- Covers the back of a robot's elbow: a service window and the flange where the torch cable enters.
- Datum: the middle of four M4 threads, 180 × 76 mm apart, on a flat face; x along the long side, z outward.
- The window spans x 0 to 82 and y −39 to 39.
- The cable inlet is centred at x −43, y 16. Its flange and screw heads are 72 mm across and 9 mm high, cut off flat at y 44. Its 50 mm nose stands 34 mm high; a cable clamp needs the last 12 mm.
- The face ends at x 97 and y 52.
- Welding hall, 0 to 40 °C, dust and knocks. IP40: aim for gaps under 1 mm.
- 300 needed each year.

The cover is a shallow box, 192 × 98 × 20 mm, moulded in ABS with a 3 mm wall. One moulding gives the box, screw seats and rounded edges at once. The sides have 2° of draft, and inside corners are rounded by at least 1.5 mm.

At 20 mm high it clears the 9 mm flange and leaves 14 mm of the nose free for the clamp. The nose passes through a 51.6 mm hole, a gap of 0.8 mm all round when centred. The 4.8 mm screw holes allow some shift, so the cover must be centred on the nose before it is tightened.

Each corner is notched down to a 3 mm floor. The screws clamp this floor straight to the face, so short screws do and the roof isn't bent. A 5 mm notch radius gives a 7 mm head room, and the notch opens outward, so the mould needs no slides.

The part in build123d (millimetres):

```python
"""Rear cover."""

import functools
import math
from typing import NamedTuple
from build123d import *

X, Y, Z = Vector(1, 0, 0), Vector(0, 1, 0), Vector(0, 0, 1)
PITCH = {3: 0.5, 4: 0.7, 5: 0.8, 6: 1, 8: 1.25, 10: 1.5, 12: 1.75, 36: 1.5}
TAP_DRILL = {3: 2.5, 4: 3.3, 5: 4.2, 6: 5, 8: 6.8, 10: 8.5, 12: 10.2, 36: 34.5}
DRAFT = 1.2
LEAD_IN = 0.5


class Screws(NamedTuple):
    """A set of screws: where they enter their threads, the way to their heads, and the thickness that they clamp."""
    points: tuple
    way: Vector
    size: int
    length: float
    grip: float = 0
    through: float = 0  # the tapped wall's thickness, where the thread runs right through
    deep: float = 0  # how far the tap drill goes, where it runs on as a grease way
    fine: float = 0  # the pitch, if it isn't the coarse one

    @property
    def pitch(self):
        return self.fine or PITCH[self.size]

    @property
    def core(self):
        return self.size - self.fine if self.fine else TAP_DRILL[self.size]

    @property
    def thread(self):
        return self.through or math.ceil(self.length - self.grip + 1.5 * self.pitch)

    @property
    def drilled(self):
        return self.through or self.deep or self.thread + math.ceil(2 * self.pitch)

    def moved(self, place):
        shift = lambda p: (place * Pos(p)).position
        return self._replace(points=tuple(map(shift, self.points)), way=shift(self.way) - shift(Vector()))

    def within(self, place):
        return self.moved(place.inverse())


def frame(origin, z, x=None):
    return Plane(origin, x_dir=x or (Y if abs(Vector(z).X) > 0.99 else X), z_dir=z).location


def on(place, points, z=0):
    return tuple((place * Pos(x, y, z)).position for x, y in points)


def grid(dx, dy, x=0, y=0):
    return [(x + i * dx / 2, y + j * dy / 2) for i, j in ((-1, -1), (1, -1), (1, 1), (-1, 1))]


def rect(x0, x1, y0, y1, r=0):
    return [(x0, y0, r), (x1, y0, r), (x1, y1, r), (x0, y1, r)]


def square(w, h, r=0, x=0, y=0):
    return [(*p, r) for p in grid(w, h, x, y)]


ELBOW_OFFSET = 240
COVER_WALL = 3
WING_REAR = 130
REAR_COVER = frame((WING_REAR, 43, 256), -X, Y)
REAR_COVER_SIZE = (192, 98, 20)
REAR_COVER_SCREWS = Screws(on(REAR_COVER, grid(180, 76)), -X, 4, 10, COVER_WALL)
INLET_NOSE = (50, 34)
NOTCH_R, TORCH_INLET = 5, (INLET_NOSE[0] + 1.6, Pos(-REAR_COVER.position.Y, REAR_COVER.position.Z - ELBOW_OFFSET, REAR_COVER_SIZE[2]))
COVER_FILLET, COVER_EDGE, NOTCH_EDGE = COVER_WALL / 2, (3.5, 2), 2.5  # the mouldings' inside corners; their roofs' edges, outside and inside; the notches' rims
COVER_HOLE_D = 4.8


def sketch(corners, place=Pos(), inset=0):
    """A face inside corners (x, y, radius), drawn in by inset."""
    points = [Vector(c[0], c[1]) for c in corners]
    if sum(a.cross(b).Z for a, b in zip(points, points[1:] + points[:1])) < 0:
        return sketch(corners[::-1], place, inset)
    bends = []
    for k, corner in enumerate(corners):
        into, out = (points[k] - points[k - 1]).normalized(), (points[(k + 1) % len(points)] - points[k]).normalized()
        turn = math.atan2(into.cross(out).Z, into.dot(out))
        inward = Z.cross(into + out).normalized()
        tip = points[k] + inward * (inset / math.cos(turn / 2))
        r = max(corner[2] - math.copysign(1, turn) * inset, min(corner[2], 3)) if len(corner) > 2 and corner[2] else 0
        run = r * abs(math.tan(turn / 2))
        bends.append((tip - into * run, tip + inward * math.copysign(r / math.cos(turn / 2) - r, turn), tip + out * run))
    edges = []
    for (start, middle, end), (following, _, _) in zip(bends, bends[1:] + bends[:1]):
        if (end - start).length > 1e-6:
            edges.append(Edge.make_three_point_arc(start, middle, end))
        if (following - end).length > 1e-6:
            edges.append(Edge.make_line(end, following))
    return place * Face(Wire(edges))


def turned(profile, place=Pos(), mode=Mode.ADD):
    """Revolves corners (radius, z, fillet) about the z of place."""
    revolve(sketch(profile, place * Rot(90, 0, 0)), Axis(place), mode=mode)


def bore(d, depth, place, lead=LEAD_IN):
    """A bore with its lead-in, down from the plane of place."""
    turned([(0, -depth), (d / 2, -depth), *([(d / 2, -lead)] if lead else []), (d / 2 + lead, 0), (0, 0)], place, Mode.SUBTRACT)


def drafted(corners, place, up, down=0, edge=(0, 0), inset=0, draft=DRAFT):
    """A cast or moulded block: drawn up and down from its parting plane with draft, its far edges rounded."""
    halves = []
    for high, r, flip in ((up, edge[0], 1), (down, edge[1], -1)):
        if high:
            with BuildPart() as half:
                extrude(sketch([(c[0], flip * c[1], *c[2:]) for c in corners], inset=inset), high, taper=draft)
                if r:
                    fillet(half.faces().sort_by(Axis.Z)[-1].edges(), r)
            halves.append(Rot(90 - 90 * flip, 0, 0) * half.part)
    return place * (halves[0] + halves[1] if up and down else halves[0])


def seats(screws, lift=0):
    return [Plane(p + screws.way * lift, z_dir=screws.way).location for p in screws.points]


def notches(body, points, angles, wall, edge=0):
    """A drafted notch for each screw head, open toward that angle; on a diagonal it takes the whole corner.
    Its wall is rounded into the screw's seat outside, and into the cover's roof and sides inside; edge rounds its rim."""
    for p, angle in zip(points, angles):
        corner = angle % 90 == 45
        place = Pos(*p, -1 if wall else COVER_WALL) * Rot(0, 0, angle - 45 * corner)
        notch = drafted(rect(-NOTCH_R, 24, -NOTCH_R, 24 if corner else NOTCH_R, NOTCH_R - 0.2), place, 110, inset=-wall, draft=-1)
        if wall:
            add(notch, mode=Mode.SUBTRACT)
            fillet([e for e in body.edges(Select.NEW) if e.center().Z > 1], COVER_FILLET)
        else:
            add(notch.fillet(COVER_FILLET, notch.faces().sort_by(Axis.Z)[0].edges()), mode=Mode.SUBTRACT)
            if edge:
                fillet(body.edges(Select.NEW), edge)


@functools.cache
def rear_cover_body(wall=0):
    w, h, high = REAR_COVER_SIZE
    corners = [(p.X, p.Y) for p in REAR_COVER_SCREWS.within(REAR_COVER).points]
    with BuildPart() as body:
        add(drafted(square(w, h, 7), Pos(), high - wall, edge=(COVER_EDGE[bool(wall)], 0), inset=wall, draft=2))
        notches(body, corners, (225, 315, 45, 135), wall, NOTCH_EDGE)
    return body.part


def cover_holes(screws, openings):
    return [*((COVER_HOLE_D, seat) for seat in seats(screws, screws.grip)), *openings]


def cover(body, screws, *openings):
    with BuildPart() as shell:
        add(body())
        add(body(COVER_WALL), mode=Mode.SUBTRACT)
        for d, place in cover_holes(screws, openings):
            bore(d, screws.grip, place, 0)
    return shell.part


result = cover(rear_cover_body, REAR_COVER_SCREWS.within(REAR_COVER), TORCH_INLET)
```
